In a robot's shoulder drive, three hardened planet gears circle at 165 rpm and need a face to run against where the gear room meets the aluminium motor plate. Their 10 mm bosses travel on a 46.2 mm circle, right over that plate's sunk screw heads and a 4 mm lead hole; the housing's bore is 86 mm, and a steel ring gear, 74.6 mm across between its teeth's tips, presses on the plate round the edge. In the middle, a 14 mm sun gear collar must turn freely, and a ball bearing with an outer diameter of 21 mm and an inner ring 15 mm across must not creep out of the plate; the face may take up 1 mm of length, and 120 are needed a year.

One flat ring can do all three jobs: running face, lid over the holes and retainer for the bearing. It is cut by laser from spring steel strip that is already hardened and polished, so nothing needs grinding or heat treatment afterwards. A strip of 0.5 mm is enough, because the motor plate backs it nearly everywhere.

The outside is 85.7 mm, which drops into the 86 mm bore and reaches well under the ring gear. That clamps it without screws.

The bore is 16 mm. It clears the turning collar by 1 mm all round and the bearing's inner ring by 0.5 mm, yet still covers the whole face of the outer ring. There are no other holes, so the planets' bosses never cross an edge. Thin flat rings cling together in a tumbler, which then misses some of their edges, so these are brushed.

The part in CadQuery (millimetres):

```python
"""Shoulder thrust washer."""

import cadquery as cq

ROTOR_STEP_D = 14
THRUST_T = 0.5

bearing = (70, 86, 8)
spigot = bearing[1]


def ring(bore, d, length):
    return cq.Workplane("XY").circle(d / 2).circle(bore / 2).extrude(length)


result = ring(ROTOR_STEP_D + 2, spigot - 0.3, THRUST_T)
```
